Design the housing of a 40 mm axial fan: 40 mm square, 28 mm deep, M3 screws on a 32 mm square. The screws go in from the outlet side, and their heads are 5.6 mm across.

Distances are from the inlet face. The impeller is 37 mm in diameter. Its blades run from 4 to 18 mm and its hub, 22.4 mm wide, ends at 19 mm. It turns at up to 30,000 rpm, clockwise seen from the inlet, and the air leaves it swirling the same way.

The motor is held by its bearing tube, 8 mm in diameter, which reaches to 28 mm; a shoulder on it, 11.4 mm wide, seats at 21.5 mm. A driver disc of 19 mm lies between 20 and 21 mm. Four leads of 1.1 mm leave to the rear. The mount must keep the motor's rocking frequency above 500 Hz when warm. Inlet air reaches 40 °C, and any plastic must be V-0. Volume: 50,000 a year.

The stiff motor mount comes first. A cup behind the hub has a central boss, and a 1.2 mm web runs from that boss to each of seven vanes. I estimate 670 Hz for the rocking motor, to be tested. The vanes also take some of the swirl out of the air; their trailing edges still lean 15 to 25° from the axis. Each covers up to 21° of a 51° pitch, so they don't overlap and the mould can open along the axis. On the inlet side of each vane, the mould's inlet half forms the walls of bore and cup too. If the bore went on widening and the cup narrowing toward the outlet there, it would catch on an undercut of up to 0.06 mm. So strips, up to 0.15 mm proud, give both walls 0.5° of draft the other way.

PBT-GF30 V0 is stiff when warm and moulds accurately. Apart from the strips beside the vanes, which lie behind the impeller, the bore is 37.8 mm at its narrowest, which leaves the blades at least 0.4 mm, and it widens by 0.5° of draft both ways. At the inlet it flares into the corners.

The tube's hole is 8.15 mm, for glue, with seven small ribs that centre the tube while it cures. A slot in the cup's floor passes the leads.

Flat seats 1.2 mm deep suit the 5.6 mm heads. Side slides form pockets between barrel and corners, which keep the walls even.

The model, in CadQuery:

```python
"""Fan frame."""

import math
import cadquery as cq


class Row:
    def __init__(self, count, lead, trail, wrap, thick):
        self.count, self.lead, self.trail, self.wrap, self.thick = count, lead, trail, wrap, thick


DRAFT = 0.5
FAN, FAN_DEEP, FAN_CORNER, FAN_PITCH, FAN_HOLE = 40, 28, 3.4, 32, 3.3
INLET_FLANGE, OUTLET_FLANGE, BARREL_R, RIB = 4, 3.5, 21.1, 5.2
BORE_R, BELL_R, BELL_SQUARE, BELL_DEEP = 18.9, 20, 38.3, 2
SCREW_SEAT_D, SCREW_SEAT_DEEP = 5.8, 1.2  # flat seats in the four outlet corners
BASE_Z, BASE_FLOOR, LEAD_WINDOW, WINDOW_UP = 20, 1.5, (5.2, 1.6), 8  # the cup that carries the motor
SEAT_Z, SEAT_R, WEB_THICK = 21.5, 5.7, 1.2  # its boss, webbed to each vane: warm, the motor rocks at 670 Hz and turns at 500
CRUSH_R, CRUSH = 0.4, 0.03  # ribs that centre the bearing tube while its glue cures
VANES = Row(7, 20.8, 27.2, -7, 1.3)
CAMBER = 0.4
BLADE_SPAN = (9, 19.5)
HUB_R = 11.2
HUB_WALL = 1.2
TUBE_D = 8
GLUE_GAP = 0.15


def spokes(row, radius=0):
    """One place for each blade of a row, the first straight down."""
    return cq.Workplane("XY").polarArray(radius, -90, 360, row.count)


def copies(places, body):
    """The body at each of the places."""
    shape = body.val()
    return places.eachpoint(lambda place: shape.moved(place))


def camber(row, radius):
    """Leading edge, middle and trailing edge of a blade's mean line on the tangent plane at that radius."""
    half = radius * math.tan(math.radians(row.wrap))
    return (half, row.lead), (0, row.lead + CAMBER * (row.trail - row.lead)), (-half, row.trail)


def blades(row, inner, outer):
    sections = []
    for radius in BLADE_SPAN:
        lead, middle, trail = camber(row, radius)
        section = (
            cq.Workplane("YZ", origin=(radius, 0, 0))
            .moveTo(*lead)
            .threePointArc(middle, trail)
            .offset2D(row.thick / 2)
        )
        sections.append(section.val())
    blade = (
        cq.Workplane(obj=cq.Solid.makeLoft(sections))
        .intersect(cq.Workplane("XY").circle(outer).extrude(FAN_DEEP))
        .cut(cq.Workplane("XY").circle(inner).extrude(FAN_DEEP))
    )
    return copies(spokes(row), blade)


def drafted(radius, parting, ends, draft=DRAFT):
    """A round body about z that has this radius at the parting, and widens by the draft toward both ends."""
    rim = [(radius + abs(z - parting) * math.tan(math.radians(draft)), z) for z in sorted({*ends, parting})]
    return (
        cq.Workplane("XZ")
        .polyline([(0, ends[0]), *rim, (0, ends[1])])
        .close()
        .revolve(360, (0, 0, 0), (0, 1, 0))
    )


def strips(row, inner, outer):
    """Cup and bore on the inlet side of each vane. The mould's inlet half forms them, so their draft runs the other way."""
    sections = []
    for radius in BLADE_SPAN:
        lead, middle, trail = camber(row, radius)
        section = (
            cq.Workplane("YZ", origin=(radius, 0, 0))
            .moveTo(*lead)
            .threePointArc(middle, trail)
            .lineTo(trail[0] + 0.7 * row.thick, row.trail)
            .lineTo(trail[0] + 1.2 * row.thick, row.lead)  # the mould's halves meet on this side, at 6° to the axis
            .close()
        )
        sections.append(section.val())
    ends = (BASE_Z, FAN_DEEP)
    # 0.03 proud at the start, so that no strip runs out to a knife edge
    passage = drafted(BORE_R - 0.03, BASE_Z, ends, -DRAFT).cut(drafted(HUB_R + 0.03, BASE_Z, ends))
    strip = (
        cq.Workplane(obj=cq.Solid.makeLoft(sections))
        .intersect(cq.Workplane("XY").circle(outer).extrude(FAN_DEEP))
        .cut(cq.Workplane("XY").circle(inner).extrude(FAN_DEEP))
        .cut(passage)
    )
    return copies(spokes(row), strip)


def frame_pockets():
    """The two pockets between barrel and corner ribs that open on the +y side."""
    front, back = INLET_FLANGE, FAN_DEEP - OUTLET_FLANGE
    between_ribs = (
        cq.Workplane("XY")
        .transformed(offset=(0, RIB / math.sqrt(2), 0), rotate=(0, 0, 45))
        .rect(FAN, FAN, centered=False)
        .extrude(FAN_DEEP)
        .cut(cq.Workplane("XY").circle(BARREL_R).extrude(FAN_DEEP))
    )
    return (
        cq.Workplane("XZ", origin=(0, FAN / 2, (front + back) / 2))
        .rect(FAN, back - front)
        .extrude(FAN / 4, taper=2 * DRAFT)
        .intersect(between_ribs)
    )


def frame_block():
    block = (
        cq.Workplane("XY")
        .box(FAN, FAN, FAN_DEEP, centered=(True, True, False))
        .edges("|Z")
        .fillet(FAN_CORNER)
    )
    return block.cut(copies(cq.Workplane("XY").polarArray(0, 0, 360, 4), frame_pockets()))


def inlet_bell():
    """The bore flares into the four corners."""
    return (
        cq.Workplane("XZ")
        .polyline([(0, 0), (BELL_R, 0), (BORE_R, BELL_DEEP), (0, BELL_DEEP)])
        .close()
        .revolve(360, (0, 0, 0), (0, 1, 0))
        .intersect(
            cq.Workplane("XY").box(BELL_SQUARE, BELL_SQUARE, BELL_DEEP, centered=(True, True, False))
        )
    )


floor, seat = FAN_DEEP - BASE_FLOOR, FAN_DEEP - SCREW_SEAT_DEEP
corners = cq.Workplane("XY").rarray(FAN_PITCH, FAN_PITCH, 2, 2)
frame = (
    frame_block()
    .cut(drafted(BORE_R, VANES.lead, (0, FAN_DEEP)))
    .cut(inlet_bell())
    .cut(copies(corners, drafted(FAN_HOLE / 2, FAN_DEEP / 2, (0, FAN_DEEP))))
    .cut(copies(corners, drafted(SCREW_SEAT_D / 2, seat, (seat, FAN_DEEP), 2 * DRAFT)))
    .union(drafted(HUB_R, VANES.lead, (BASE_Z, FAN_DEEP), -DRAFT))
    .cut(drafted(HUB_R - HUB_WALL, floor, (BASE_Z, floor)))
    .union(drafted(SEAT_R, SEAT_Z, (SEAT_Z, floor)))
)

web = (
    cq.Workplane(cq.Plane(origin=(0, 0, floor), xDir=(1, 0, 0), normal=(0, 0, -1)))
    .rect(HUB_R - HUB_WALL / 2, WEB_THICK, centered=(False, True))
    .extrude(floor - SEAT_Z, taper=DRAFT)
)
frame = frame.union(copies(spokes(VANES), web))

crush_ribs = spokes(VANES, TUBE_D / 2 + CRUSH_R - CRUSH).circle(CRUSH_R).extrude(FAN_DEEP)
tube = cq.Workplane("XY").circle((TUBE_D + GLUE_GAP) / 2).extrude(FAN_DEEP).cut(crush_ribs)
frame = frame.cut(tube)

window = (
    cq.Workplane("XY", origin=(0, WINDOW_UP, floor))
    .slot2D(*LEAD_WINDOW)
    .extrude(BASE_FLOOR)
)
frame = frame.cut(window)

span = HUB_R - HUB_WALL / 2, (BORE_R + FAN / 2) / 2  # from within the cup's wall to within the barrel's
result = frame.union(strips(VANES, *span)).union(blades(VANES, *span))
```
